One gloved hand must lock and free a drone's folding arm with this part, without tools, and it must never come loose in the air. Datum: the joint's parting face, with x toward the rotor.
- The inner half carries a stub trapezoidal thread 45 x 2 from x = -20 to -10, then a 43 mm pilot.
- The outer half has a 43 mm collar to x = 15, a 45 degree seat down to 39 mm at x = 17, and a 39 mm barrel to x = 68. Both halves are anodised aluminium.
- The two flat faces must not tip apart below 20 N m of bending, with 7 N m from the hand. Bending peaks at 39 N m.
- A snap button springs out at x = 24.3 once the part is home.
- To fold the arm, it slides 45 mm toward the rotor and stays on the arm.
- A hose runs below: keep within 27 mm of the axis up to x = 40. From there the hose rises to 22.5 mm from the axis at its tie, at x = 72.
- Grit and spray; 1,600 a year.

A union nut does both jobs: it screws on one half and draws the other in by a lip. At a friction of 0.12, 7 N m gives about 1,060 N. Times the 21.5 mm to the faces' edge, that keeps them from tipping apart up to 23 N m. Above that, thread and lip carry the load.

It is turned from 6061-T6. Thread, 43.1 mm pilot and 45 degree seat are cut in one chucking, so they share an axis, and the outside is knurled there too. Anodising protects the greased thread and seat, which rub on aluminium.

The body is 49 mm across, which leaves 1.8 mm of wall over the thread's relief before knurling. The thread runs out in a 45 degree chamfer, so its last turn has no thin fin. The lip's bore is 39.4 mm and slides over the barrel. A slimmer nose, 44.5 mm across, ends at x = 24, 0.3 mm short of the button. It holds an O-ring groove against grit.

Slid back, a body 49 mm across up to its end would reach x = 61, where the hose is only about 23.5 mm from the axis, and press on it by 1 mm. The hose's tie must stay at x = 72, as it also stops the sleeve there, so the body tapers: on the shut sleeve from x = 7 to 45.5 mm across at x = 17.5. Slid back, its radius at x = 61 is 23 mm, which clears the hose by about 0.5 mm. The taper leaves 1.6 mm of wall at the root of the seat, and 27 mm of full body for the knurl.

The model, in CadQuery:

```python
"""Lock sleeve. Its axis is z, the brief's x: z = 0 is the parting face, and +z points to the rotor. The knurl is not drawn."""

import math
import cadquery as cq

LOCK_THREAD, LOCK_PITCH, LOCK_FROM, LOCK_TO, LOCK_RELIEF = 45, 2, -10, -20, 3  # stub trapezoidal thread 45 x 2, on the inner half
LOCK_CORE = 43.3
LOCK_CLEAR = 45.2
LOCK_PLAY = 0.15
LOCK_FLANK = 15
PILOT_D, COLLAR_END = 43, 15  # the outer half's collar ends in a 45 degree seat
SLEEVE_D, SLEEVE_FROM, SLEEVE_STEP, SLEEVE_TO, SLEEVE_NOSE, SLEEVE_BORE, SLEEVE_LIP = 49, -21, 18, 24, 44.5, PILOT_D + 0.1, 39.4
SLEEVE_WAIST, WAIST_W = 42.5, 1.5  # a groove between its body and its nose
SLEEVE_TAPER, TAPER_END_D = 7, 45.5  # from here its body tapers to this diameter, to clear the hose when it is slid back; the knurl ends before it
SEAL_AT = 21.5
SEAL_GROOVE = 41.4
SEAL_WIDTH = 2


def tan(angle):
    return math.tan(math.radians(angle))


def turned(points):
    """A solid of revolution about z, from (diameter, z) rows."""
    return cq.Workplane("XZ").polyline([(d / 2, z) for d, z in points]).close().revolve(360, (0, 0, 0), (0, 1, 0))


LOCK_MIDDLE = (LOCK_THREAD + LOCK_CORE) / 2


def lock_tip(floor):
    """The width of the lock thread's groove at its floor."""
    return (LOCK_PITCH + LOCK_PLAY) / 2 - abs(floor - LOCK_MIDDLE) * tan(LOCK_FLANK)


def lock_groove(floor, crest, start, turns):
    """Turns of that groove round z, between two diameters, from a height."""
    mouth = crest + math.copysign(1, crest - floor)
    half = lambda d: (lock_tip(floor) + abs(d - floor) * tan(LOCK_FLANK)) / 2
    path = cq.Workplane(obj=cq.Wire.makeHelix(LOCK_PITCH, LOCK_PITCH, LOCK_MIDDLE / 2))
    turn = (
        cq.Workplane("XZ")
        .polyline([(d / 2, s * half(d)) for d, s in ((floor, -1), (mouth, -1), (mouth, 1), (floor, 1))])
        .close()
        .sweep(path, isFrenet=True)
    )
    return [turn.translate((0, 0, start + k * LOCK_PITCH)) for k in range(turns)]


SLEEVE_START = LOCK_TO - 1.5 * LOCK_PITCH + LOCK_PLAY / 2


def collar_seat(d):
    return d, COLLAR_END + (PILOT_D - d) / 2


def sleeve_outside():
    return [(SLEEVE_D - 1.6, SLEEVE_FROM), (SLEEVE_D, SLEEVE_FROM + 0.8), (SLEEVE_D, SLEEVE_TAPER), (TAPER_END_D, SLEEVE_STEP - (TAPER_END_D - SLEEVE_NOSE) / 2), (SLEEVE_NOSE, SLEEVE_STEP), (SLEEVE_NOSE, SLEEVE_TO - 0.5), (SLEEVE_NOSE - 1, SLEEVE_TO)]


SLEEVE_THREAD_END, RELIEF_D = LOCK_FROM - 1, LOCK_CLEAR + 0.2
RUN_OUT = (RELIEF_D - LOCK_CORE) / 2  # the thread ends in a 45 degree chamfer, which leaves no fin on its last turn


def sleeve_inside():
    """From the mouth: thread, relief, pilot, seat and lip."""
    pilot = SLEEVE_THREAD_END + LOCK_RELIEF
    return [(LOCK_CLEAR + 0.4, SLEEVE_FROM), (LOCK_CORE, SLEEVE_FROM + 1.15), (LOCK_CORE, SLEEVE_THREAD_END - RUN_OUT), (RELIEF_D, SLEEVE_THREAD_END), (RELIEF_D, pilot),
            (SLEEVE_BORE, pilot), collar_seat(SLEEVE_BORE), collar_seat(SLEEVE_LIP), (SLEEVE_LIP, SLEEVE_TO)]


def ring(bore, d, height):
    return cq.Workplane("XY").circle(d / 2).circle(bore / 2).extrude(height)


sleeve = turned([*sleeve_outside(), *reversed(sleeve_inside())])
for turn in lock_groove(LOCK_CLEAR, LOCK_CORE, SLEEVE_START, 7):
    sleeve = sleeve.cut(turn)
sleeve = sleeve.cut(ring(SLEEVE_WAIST, SLEEVE_D, WAIST_W).translate((0, 0, SLEEVE_STEP)))
# the O-ring's groove
sleeve = sleeve.cut(cq.Workplane("XY", origin=(0, 0, SEAL_AT - SEAL_WIDTH / 2)).circle(SEAL_GROOVE / 2).extrude(SEAL_WIDTH))

result = sleeve
```
